A hinge pin is needed for the driven joints of a hand prosthesis, 900 a year. It joins a fork, 17.4 mm over its cheeks and 14.8 mm between them, to a housing that swings inside. The cheeks have 3.5 mm bores. The housing turns on two pressed bushes of 3.5 mm nominal bore, which close by up to 0.02 mm and lie from 2.2 to 7.35 mm on each side of the middle. A fixed gear with a 3.5 mm bore sits at the centre. In one joint the fork is 18.4 mm over its cheeks. It has a recess 5.5 mm wide and 0.5 mm deep at one end of the pin, and at the other a recess 1 mm deep that holds a 0.5 mm washer, so the seats for head and screw are 17.4 mm apart there too. A knock puts up to 930 N between housing and fork. The pin must come out for service, and must not squeeze the cheeks. Sweat may reach it.

I turn a headed pin with a thread in its far end, so one small screw keeps it in. A riveted pin would have to be drilled out.

The pin is loose in every bore. With a plain round head it spins with that screw, and a driver alone can neither tighten nor free it. The head therefore has a hexagon socket, 1.5 mm across flats and 1.5 mm deep, broached into a drilled hole. The hole ends 2 mm under the head, short of the highest bending, which begins at the middle of the bush, 3.9 mm under the head. Service needs a key and a driver.

Half the knock, 465 N, passes at each side from the middle of a bush to the middle of a cheek, 3.3 mm away. That is 1.5 N m on a 3.45 mm shaft, hollowed at one end by the screw's 2 mm thread, or about 430 MPa. Tempered 42CrMo4 bears about twice that, and nickel plating keeps sweat off it.

The shaft is 0.05 mm under its nominal 3.5 mm. Plating and the closing of the bushes use up part of this, and the joint still runs free.

The head is 5 mm wide and 0.5 mm thick, so it lies flush in the recess. The shaft is 17.43 mm long under the head, just longer than the 17.4 mm between the seats. The M2 screw therefore seats on the pin's end and not on the thin cheek. Its thread is 5 mm deep.

The model, in FreeCAD:

```python
"""Knuckle axle."""

import math
import FreeCAD as App
import Part
from FreeCAD import Vector

RUN = 0.03
LEAD_IN = 0.3
AXLE_RUN = 0.05  # on the hinge axles: their nickel and the closing of the pressed bushes take up to half of it
PITCHES = {1.6: 0.35, 2: 0.4, 2.5: 0.45, 3: 0.5}
AXLE_D = 3.5
AXLE_HEAD_D = 5
AXLE_HEAD = 0.5
AXLE_TAP = 5
AXLE_KEY = 1.5  # across the flats of the head's hexagon socket
AXLE_KEY_DEPTH = 1.5
CARRIER_WIDTH = 17.4


def bore(at, way, d, depth, point=False):
    """A drill's shape from a point on the surface, to cut a hole with."""
    hole = Part.makeCylinder(d / 2, depth, at, way)
    if point:
        cone = d / 2 / math.tan(math.radians(59))
        hole = hole.fuse(Part.makeCone(d / 2, 0, cone, at + way * depth, way))
    return hole


AXLE_LENGTH = CARRIER_WIDTH + RUN


def headed_axle(d, head_d, length, screw_d, tap):
    """Slides through fork and bushes; a screw in its end keeps it there."""
    r = (d - AXLE_RUN) / 2
    up, down = Vector(0, 0, 1), Vector(0, 0, -1)
    head, end = Vector(0, 0, -AXLE_HEAD), Vector(0, 0, length)

    axle = Part.makeCone(head_d / 2 - 0.2, head_d / 2, 0.2, head).multiFuse([
        Part.makeCylinder(head_d / 2, AXLE_HEAD - 0.2, Vector(0, 0, 0.2 - AXLE_HEAD)),
        Part.makeCylinder(r, length - LEAD_IN),
        Part.makeCone(r, r - 0.15, LEAD_IN, Vector(0, 0, length - LEAD_IN)),
    ]).removeSplitter()

    axle = axle.cut(bore(end, down, screw_d, tap))
    axle = axle.cut(bore(end, down, screw_d - PITCHES[screw_d], tap + 1.2, point=True))
    # A key in the head holds the pin while its screw is turned. The drilled hole runs on below the socket, for the broach's chips
    axle = axle.cut(bore(head, up, AXLE_KEY + 0.05, AXLE_KEY_DEPTH + 0.5, point=True))
    corner = AXLE_KEY / 2 / math.cos(math.radians(30))
    points = [Vector(corner * math.cos(math.radians(60 * k)), corner * math.sin(math.radians(60 * k)), -AXLE_HEAD) for k in range(6)]
    socket = Part.Face(Part.makePolygon(points + points[:1])).extrude(Vector(0, 0, AXLE_KEY_DEPTH))
    return axle.cut(socket)


def make_knuckle_axle():
    return headed_axle(AXLE_D, AXLE_HEAD_D, AXLE_LENGTH, 2, AXLE_TAP)


result = make_knuckle_axle()
Part.show(result)
```
